Two upright legs of 20 mm square steel tube, with 125 mm between their inner faces, carry the handlebar of a stair climber and slide down into guide tubes. A member is wanted that ties the legs together and holds the headrest. The headrest's bracket is an 8 mm thick lug, 18 mm high where it is welded to the member's front face, 7 mm from the middle. A passenger's head may press with 300 N, 60 mm above the member's axis. With the handlebar right down, the guide tubes end 15 mm below that axis. 300 a year.

Pressure on the headrest both bends and twists this member: 300 x 125 / 4 = 9.4 N m of bending, and 300 x 60 = 18 N m of twist, shared between its two ends. A closed tube takes twist well, where a flat bar would give way and let the headrest nod.

The legs' own section, 20 x 20 x 2 tube, here in S235, fits the place. It sees 12 MPa of bending and about 7 of shear. Its front face lies flush with the legs and takes the 18 mm lug, whose ends just reach onto the tube's corner radii.

It is sawn square to 125 mm and welded between the legs. Being 10 mm deep below its axis, it clears the guide tubes by 5 mm when the handlebar is right down. No holes or machining are needed.

The part in FreeCAD (millimetres):

```python
"""Neck tube."""

import FreeCAD as App
import Part
from FreeCAD import Vector


def tube(section, length):
    """A length of stock along z from 0."""
    w, h, wall = section["w"], section["h"], section["wall"]
    outer = Part.makeBox(w, h, length, Vector(-w / 2, -h / 2, 0))
    corners = [e for e in outer.Edges if e.BoundBox.ZLength > length / 2]
    outer = outer.makeFillet(section["r"], corners)
    inner = Part.makeBox(
        w - 2 * wall, h - 2 * wall, length + 2 * w,
        Vector(-w / 2 + wall, -h / 2 + wall, -w),
    )
    return outer.cut(inner)


def box_section(w, h, wall, r=2):
    return {"w": w, "h": h, "wall": wall, "r": r}


SQUARE = box_section(25, 25, 2)
BAR = SQUARE["w"]
COLUMN_HALF = 85
GUIDE_Y = COLUMN_HALF - BAR / 2
LEG = box_section(20, 20, 2)
section = LEG
length = 2 * GUIDE_Y - LEG["w"]

result = tube(section, length)
Part.show(result)
```
